- Carries the servo that rolls a robot arm's hand, and itself pitches 95° up and down on another servo.
- Datum: pitch axis, midway between the pitch servo's discs. Left and right are as seen from in front of the arm; the driven side is left.
- Pitch discs: faces 18.3 to each side, 19.2 mm across, four M3 on a 14 circle; the right one floats out by 0.4. Plugs on the right, 14 behind the axis, reach 21.2 out.
- Roll servo: output axis straight ahead at datum height, horn face 61.1 ahead. The case is 24.7 high, from 10.1 left to 35.1 right, and 26.4 to 58.4 ahead. Ridges on it reach on to 59.5 ahead (14 high) and back to 24.7 (18.2 high), and a 6 mm boss on its axis reaches back to 23.9. Two 2 mm screws enter from the front, 29 right, 10.25 above and below. Its plugs are at the rear.
- The hand has a round boss on the roll axis, up to 24 mm across, from 60.1 ahead on, and a lug 14.5 to 21 from the roll axis, spanning 16°, 62.7 to 66.4 ahead. At rest it is centred 41° below level, on the left. Stop it just past 160° each way.
- Torque: 2.94 N m on both axes. A cable crosses the top.
- Indoors; 1,000 a year.

The wrist is a fork behind and a box for the roll servo in front. I print it in PLA, lying on its left cheek, so that the servo pocket stands upright and needs no support inside; the right cheek, the peg and the clip do.

The roll servo slides in from the right, nose first, with 0.2 mm of play a side. The rear wall has a window for its plugs. The fork is 37.0 mm wide inside, so that the floating disc can draw out to its cheek, which is notched for the pitch servo's plugs.

A peg at the top right, opposite the lug's rest position, stops the roll at about 161° each way. At stall the lug presses on it with up to 2.94 / 0.0185 = 159 N. Its root is only 4 × 6 mm, so a stall against the stop is to be tested.

The left cheek is hollow behind 1.2 mm skins, and a well beside the servo saves more weight. A clip on top holds the cable.

CAD program (build123d, mm):

```python
"""Wrist."""

import math
from build123d import *

WRIST_LENGTH = 61.1  # to the face of the roll horn
THROUGH = 60  # length of a cut that runs out of its piece
SERVO_NOSE, SERVO_TAIL, SERVO_WIDTH = -10.1, 35.1, 24.7
CASE_TOP = 14.1
COVER_TOP = 15.6
COVER_BOTTOM = -16.4
TOP_RIDGE_Z, TOP_RIDGE_WIDTH = 16.7, 14
REAR_RIDGE_Z = -18.1
REAR_RIDGE_WIDTH = 18.2
FIXING_Y = 10.25
FIXING_TOP = 29
FIXING_REAR = 32.8
BOSS_D, BOSS_END = 6, -18.9  # journal of the idler horn
HORN_FACE = 18.3
HORN_D = 19.2
HORN_CIRCLE = 14
SOCKET_X, SOCKET_Y = 14.1, 4.9
SOCKET_SIZE, SOCKET_FLOOR = (9.8, 4.9, 6), 0.8
PLUG_SIZE = (8.5, 3.5, 10)
PLUG_END = COVER_BOTTOM + SOCKET_SIZE[2] - SOCKET_FLOOR - PLUG_SIZE[2]  # on a servo, the plugs stand out past the idler horn
WIRE_D = 2
M3_HOLE, M3_SINK, M3_FLOOR = 3.2, 5.9, 3.2  # the screws take the horns' whole thread, and end short of the case
M2_HOLE, M2_SINK, M2_FLOOR = 2.2, 4.2, 1.8  # leaves two diameters of thread in the plastic
FIT, SLIDE, LEAD_IN = 0.2, 0.25, 0.5  # play a side in the servo's pocket, play round its boss, and lead-in
STOP_PLAY = 0.1  # at a face that a part is pushed up to
FORK_PLAY = 0.4  # a fork is so much wider than the horns; the idler floats on its boss, and its screws draw it out to the cheek
FORK_GAP, IDLER_FACE = 2 * HORN_FACE + FORK_PLAY, HORN_FACE + FORK_PLAY
PLUG_ROOM, WIRE_SPLAY = 0.4, (3, 8)  # reliefs in the idler cheeks: room round the plugs; how far and over what length the wires lean out
PITCH_STOP = 105
FORK_R = 11.7
EDGE_R = 4
GROOVE = 5.4, 3.8, 1.1  # lets the horn screw pass: width, width at its floor, depth
LAND_WIDTH, LAND_HEIGHT, LAND_END = 14, 1.2, 14  # seat that centres the horn
VENT, VENT_PITCH = 4.6, 8.8
CORE_WALL = 1.2
CORE_BEVEL = 3
CORE_RIB = 0.9
CELL_WIDTH = 8
CLIP_LENGTH, CLIP_FOOT = 10.2, 7.5
CLIP_HOOK = (5, 4), (0.9, 4), (0.9, 2.6), (3.3, 2.6), (3.9, 2)
SEAT_START = 16.3
BOX_BACK, BOX_FRONT, BOX_HALF, WRIST_HORN_OUT = -23.7, -62.2, 15, 29.5
BOX_SWEEP = (BOX_FRONT, -17), (-59.5, -5), (-54, 4.5), (-45, 17), (-34.8, WRIST_HORN_OUT)
BOX_SHOULDER, BOX_BEVEL = 4, 1.8  # from this y on, top and bottom curve down to the horn cheek
BOX_ROWS = (BOX_BACK, 2.5), (-29, 7.4), (-35, 10), (-44, 10.6), (-54, 10.6), (BOX_FRONT - 1, 10.6)  # x, and the half height that the curve ends at
WRIST_IDLER_FACE = (BOX_BACK, -SERVO_TAIL), (-16, -31.8), (-2, -29.6), (12, -28.6)
WRIST_WINDOW = (-38.5, 0), (-43.5, 7), (-50.5, SERVO_WIDTH / 2 + FIT)  # a pointed arch over the servo's nose
WRIST_SLOTS, WRIST_SLOT_SIZE, WRIST_SLOT_ANGLE = ((-34.4, -21.8), (-48, -21.8)), (14, 3.8), -52
WRIST_CLIP, KEYHOLE, KEYHOLE_D = (-43.6, 2.5), (-15.3, -8.4), 5
WRIST_WELL = (-25.3, 10), (-36.4, 10), (-36.4, 24), (-33.2, 28), (-25.3, 28)  # open to the servo's pocket
WRIST_WELL_HALF, CHEEK_CORE = (11, 7), (-24.1, -10.5)  # the well's half height at mouth and floor; ends of the horn cheek's cells
ROLL_RELIEF, LUG_HEIGHT = 12.6, 3.7
PEG_Y, PEG_FOOT, PEG_TIP = (-16, -12), 9, 11.3  # roll stop of the wrist: flanks, and its underside at root and tip
SERVO_5 = Plane((HORN_FACE - WRIST_LENGTH, 0, 0), (0, -1, 0), (-1, 0, 0)).location
LEVEL_FORK = Plane((0, 0, 0), (-1, 0, 0), (0, 1, 0)).location
HORN_HOLES = [(x * HORN_CIRCLE / math.sqrt(8), y * HORN_CIRCLE / math.sqrt(8)) for x in (1, -1) for y in (1, -1)]
FLIP = Rot(180, 0, 0)
UP = (Align.CENTER, Align.CENTER, Align.MIN)


def both_sides(half):
    """A closed outline from its half at +y."""
    return [*half, *[(x, -y) for x, y in reversed(half) if y]]


def teardrop(d, point):
    """A hole that prints without support, its point at that angle; round if there is none."""
    with BuildSketch() as shape:
        Circle(d / 2)
        if point is not None:
            Rectangle(d / 2, d / 2, rotation=point - 45, align=(Align.MIN, Align.MIN))
    return shape.sketch


def screw_hole(d, sink, floor, point):
    """A counterbored hole that runs up from the clamped face at z = 0."""
    with BuildPart() as hole:
        Cylinder(d / 2, floor, align=UP)
        extrude(Pos(0, 0, floor) * teardrop(sink, point), THROUGH / 2)
    return hole.part


def fixing_places(rear=True):
    """Where the tapping screws meet the servo's covers, z pointing out."""
    top = [Pos(FIXING_TOP, y, COVER_TOP + FIT) for y in (FIXING_Y, -FIXING_Y)]
    return top + [Pos(FIXING_REAR, y, COVER_BOTTOM - FIT) * FLIP for y in (FIXING_Y, -FIXING_Y) if rear]


def fixing_holes(point, rear=True):
    with BuildPart() as holes:
        for k, place in enumerate(fixing_places(rear)):
            with Locations(place):
                add(screw_hole(M2_HOLE, M2_SINK, M2_FLOOR, point if k < 2 or point is None else -point))
    return holes.part


def servo_outline(play, rear_ridge=True):
    """The corners (y, z) of the servo seen from its tail, with play all round."""
    side, top, rear = SERVO_WIDTH / 2 + play, TOP_RIDGE_WIDTH / 2 + play, REAR_RIDGE_WIDTH / 2 + play
    half = [(top, TOP_RIDGE_Z + play), (top, COVER_TOP + play), (side, COVER_TOP + play), (side, COVER_BOTTOM - play)]
    if rear_ridge:
        half += [(rear, COVER_BOTTOM - play), (rear, REAR_RIDGE_Z - play)]
    return [*half, *[(-y, z) for y, z in reversed(half)]]


def servo_section(play, rear_ridge=True):
    with BuildSketch(Plane.YZ) as section:
        Polygon(*servo_outline(play, rear_ridge), align=None)
    return section.sketch


def servo_mouth(x, way=1, slope=0):
    """The lead-in of a pocket whose rim lies at x, and moves by slope for each mm of y; way: along x, into the pocket."""
    rims = [Wire.make_polygon([(x + way * depth + slope * y, y, z) for y, z in servo_outline(FIT + LEAD_IN - depth)]) for depth in (-LEAD_IN, LEAD_IN)]
    with BuildPart() as mouth:
        loft([Face(rim) for rim in rims], ruled=True)
    return mouth.part


def fork_lands(end=LAND_END):
    """Raised seats inside a fork, on which the horns' rims stop; x runs toward the link, and z toward the splined horn."""
    with BuildPart() as lands:
        with BuildSketch(Plane.XY.offset(HORN_FACE - LAND_HEIGHT), Plane.XY.offset(-IDLER_FACE)):
            Rectangle(end, LAND_WIDTH, align=(Align.MIN, Align.CENTER))
            Circle(HORN_D / 2 + STOP_PLAY, mode=Mode.SUBTRACT)
        extrude(amount=LAND_HEIGHT)
    return lands.part


def fork_cuts(point, radius=FORK_R):
    """Screw holes, sliding grooves and lead-ins of both cheeks of a fork."""
    wide, narrow, deep = GROOVE
    with BuildPart() as cuts:
        with Locations([(x, y, HORN_FACE) for x, y in HORN_HOLES]):
            add(screw_hole(M3_HOLE, M3_SINK, M3_FLOOR, point))
        with BuildSketch(Plane.YZ.offset(wide / 2)):
            Polygon((-wide / 2, HORN_FACE), (wide / 2, HORN_FACE), (narrow / 2, HORN_FACE + deep), (-narrow / 2, HORN_FACE + deep), align=None)
        extrude(amount=-2 * radius)
        with BuildSketch(Plane.XZ):
            Polygon((1.5 - radius, HORN_FACE), (-1.5 - radius, HORN_FACE), (-1.5 - radius, HORN_FACE + 2 * LEAD_IN), align=None)
        extrude(amount=radius, both=True)
        mirror(about=Plane.XY.offset(-FORK_PLAY / 2))
    return cuts.part


def plug_relief(stop):
    """Clears the plugs and their wires at both edges of a fork's idler cheek, with the joint turned to its stops."""
    near, deep = SOCKET_X - PLUG_SIZE[1] / 2 - PLUG_ROOM, PLUG_END - PLUG_ROOM
    far, deepest = near + WIRE_SPLAY[0], deep - WIRE_SPLAY[1]
    with BuildPart() as plugs:
        with BuildSketch(Plane.XZ):
            Polygon((near, COVER_BOTTOM), (near, deep), (far, deepest), (far + FORK_R, deepest), (far + FORK_R, COVER_BOTTOM), align=None)
        extrude(amount=SOCKET_Y + PLUG_SIZE[0] / 2 + PLUG_ROOM, both=True)
    with BuildPart() as relief:
        with Locations([Rot(0, 0, side * (180 - stop)) for side in (1, -1)]):
            add(plugs.part)
    return relief.part


def lofted_core(sections, webs):
    """Cells side by side, through bevelled rectangles that stand across x."""
    with BuildPart() as core:
        for x, half, floor, roof in sections:
            with BuildSketch(Plane.YZ.offset(x)) as section:
                Polygon((half, floor), (half, roof), (-half, roof), (-half, floor), align=None)
                chamfer(section.vertices(), CORE_BEVEL)
        loft(ruled=True)
        if webs:
            with GridLocations(0, CELL_WIDTH, 1, webs):
                Box(3 * THROUGH, CORE_RIB, 2 * THROUGH, mode=Mode.SUBTRACT)
    return core.part


def cable_clip(length=CLIP_LENGTH, foot=CLIP_FOOT, root=1):
    """Two facing hooks on the face z = 0, for a flat cable that runs along x."""
    with BuildPart() as clip:
        with BuildSketch(Plane.YZ) as hook:
            Polygon((foot, -root), (foot, 0), *CLIP_HOOK, (CLIP_HOOK[-1][0], -root), align=None)
            fillet(hook.vertices().group_by(Axis.Y)[-1], 0.6)
            mirror(about=Plane.YZ)
        extrude(amount=length / 2, both=True)
    return clip.part


def vents(columns, rows, row_pitch=VENT_PITCH, column_pitch=VENT_PITCH):
    with BuildSketch() as grid:
        with GridLocations(row_pitch, column_pitch, rows, columns):
            RegularPolygon(VENT / 2, 4)
    return grid.sketch


def wrist_shoulder():
    """The horn side of the wrist's box: top and bottom curve down toward the cheek, and blend into its rounded edges."""
    with BuildPart() as shoulder:
        for x, half in BOX_ROWS:
            with BuildSketch(Plane.YZ.offset(x)):
                with BuildLine():
                    for side in (1, -1):
                        TangentArc((BOX_SHOULDER, side * BOX_HALF), (WRIST_HORN_OUT + 1, side * half), tangent=(1, 0))
                    Line((BOX_SHOULDER, BOX_HALF), (BOX_SHOULDER, -BOX_HALF))
                    Line((WRIST_HORN_OUT + 1, half), (WRIST_HORN_OUT + 1, -half))
                make_face()
        loft()
    return shoulder.part


tip = WRIST_IDLER_FACE[-1][0]
with BuildPart() as box:
    with Locations((BOX_BACK, BOX_SHOULDER, 0)):
        Box(BOX_BACK - BOX_FRONT, BOX_SHOULDER + SERVO_TAIL, 2 * BOX_HALF, align=(Align.MAX, Align.MAX, Align.CENTER))
    add(wrist_shoulder())
    with BuildSketch(Plane.XZ):  # the back edges are bevelled down to the cheeks
        Polygon(*both_sides([(BOX_BACK + BOX_BEVEL, 2 * FORK_R - BOX_HALF), (BOX_BACK - 2 * BOX_BEVEL, 2 * BOX_HALF - FORK_R), (2 * BOX_FRONT, 2 * BOX_HALF)]), align=None)
    extrude(amount=THROUGH, both=True, mode=Mode.INTERSECT)
with BuildPart() as wrist:
    with BuildSketch():  # fork
        with BuildLine():
            Spline(*WRIST_IDLER_FACE)
            Polyline(WRIST_IDLER_FACE[-1], (tip, WRIST_HORN_OUT), (BOX_FRONT, WRIST_HORN_OUT), (BOX_FRONT, 0), (BOX_BACK, 0), WRIST_IDLER_FACE[0])
        make_face()
    extrude(amount=FORK_R + 1, both=True)
    with BuildSketch(Plane.XZ):
        Circle(FORK_R)
        Rectangle(THROUGH, 2 * FORK_R, align=(Align.MAX, Align.CENTER))
    extrude(amount=THROUGH, both=True, mode=Mode.INTERSECT)
    fillet(wrist.edges().filter_by(lambda e: abs(e.center().Y) > HORN_FACE and e.bounding_box().size.X > 1), EDGE_R)
    with Locations((BOX_BACK, -FORK_PLAY / 2, 0)):
        Box(THROUGH, FORK_GAP, THROUGH, align=(Align.MIN, Align.CENTER, Align.CENTER), mode=Mode.SUBTRACT)
    add(box.part)
    with BuildSketch():  # the front sweeps round to the horn cheek
        with BuildLine():
            Spline(*BOX_SWEEP, tangents=((0, 1), (0.63, 0.78)))
            Polyline(BOX_SWEEP[-1], (0, WRIST_HORN_OUT), (0, THROUGH), (BOX_FRONT - 2, THROUGH), (BOX_FRONT - 2, BOX_SWEEP[0][1]), BOX_SWEEP[0])
        make_face()
    extrude(amount=THROUGH, both=True, mode=Mode.SUBTRACT)
    extrude(SERVO_5 * Pos(SERVO_NOSE, 0, 0) * servo_section(FIT), THROUGH, (0, -1, 0), mode=Mode.SUBTRACT)
    with Locations(SERVO_5):
        add(servo_mouth(SERVO_TAIL, -1), mode=Mode.SUBTRACT)
        with Locations((-BOSS_D / 2 - FIT, 0, BOSS_END - SLIDE)):  # ways for the idler boss and the spline
            Box(THROUGH, BOSS_D + 2 * SLIDE, TOP_RIDGE_Z + 1 - BOSS_END, align=(Align.MIN, Align.CENTER, Align.MIN), mode=Mode.SUBTRACT)
        with Locations((0, 0, CASE_TOP)):
            Cylinder(ROLL_RELIEF, THROUGH, align=UP, mode=Mode.SUBTRACT)
        with Locations((SEAT_START + 1, 0, COVER_BOTTOM)):  # window to the plugs
            Box(SEAT_START + 1 - SERVO_NOSE, 2 * FIXING_Y + 1, REAR_RIDGE_WIDTH / 4, align=(Align.MAX, Align.CENTER, Align.MAX), mode=Mode.SUBTRACT)
        add(fixing_holes(0, False), mode=Mode.SUBTRACT)
    with BuildSketch(Plane.XZ):
        with BuildLine():
            ThreePointArc(*WRIST_WINDOW)
            Polyline(WRIST_WINDOW[-1], (BOX_FRONT, WRIST_WINDOW[-1][1]), (BOX_FRONT, 0))
            mirror(about=Plane.XZ)
        make_face()
    extrude(amount=-THROUGH, mode=Mode.SUBTRACT)
    with BuildPart(mode=Mode.SUBTRACT):
        with BuildSketch():
            Polygon(*WRIST_WELL, align=None)
        extrude(amount=BOX_HALF, both=True)
        with BuildSketch(Plane.YZ):
            Polygon(*both_sides([(WRIST_WELL[0][1], WRIST_WELL_HALF[0]), (HORN_FACE, FORK_R - CORE_WALL), (WRIST_WELL[-1][1], WRIST_WELL_HALF[1])]), align=None)
        extrude(amount=-THROUGH, mode=Mode.INTERSECT)
    cells = [(x, FORK_R - CORE_WALL, HORN_FACE + CORE_WALL, WRIST_HORN_OUT - CORE_WALL) for x in CHEEK_CORE]
    add(lofted_core(cells, 1), rotation=(-90, 0, 0), mode=Mode.SUBTRACT)
    partition = Plane((CHEEK_CORE[0], (HORN_FACE + WRIST_HORN_OUT) / 2, 0), (0, 1, 0), (-1, 0, 0))
    extrude(partition * vents(2, 1), CORE_WALL, mode=Mode.SUBTRACT)  # the cheek's cells open into the well
    with BuildSketch():  # two slanted slots through top and bottom
        with Locations(WRIST_SLOTS):
            long, wide = WRIST_SLOT_SIZE
            Polygon(*both_sides([(-long / 2, wide / 2), (long / 2 - 1, wide / 2), (long / 2 + 1, 0)]), rotation=WRIST_SLOT_ANGLE, align=None)
    extrude(amount=THROUGH, both=True, mode=Mode.SUBTRACT)
    with BuildSketch(Plane.XZ.offset(IDLER_FACE)):  # cable keyhole
        with Locations(KEYHOLE):
            Circle(KEYHOLE_D / 2)
            Rectangle(WIRE_D + FIT, FORK_R, align=(Align.CENTER, Align.MAX))
    extrude(amount=THROUGH, mode=Mode.SUBTRACT)
    with Locations(LEVEL_FORK):
        add(fork_lands(LAND_END - 2))
        add(fork_cuts(None), mode=Mode.SUBTRACT)
        add(plug_relief(PITCH_STOP), mode=Mode.SUBTRACT)
    with BuildSketch(Plane.XZ.offset(-PEG_Y[1])) as peg:  # roll stop, flush with the top
        root, crest = BOX_FRONT + 1, BOX_FRONT - LUG_HEIGHT
        Polygon((root, BOX_HALF), (crest, BOX_HALF), (crest, PEG_TIP), (BOX_FRONT, PEG_FOOT), (root, PEG_FOOT), align=None)
        fillet(peg.vertices().group_by(Axis.X)[0], 2 * LEAD_IN)
    extrude(amount=PEG_Y[1] - PEG_Y[0])
    with Locations((*WRIST_CLIP, BOX_HALF + 1)):
        add(cable_clip(foot=6, root=2))

result = wrist.part
```
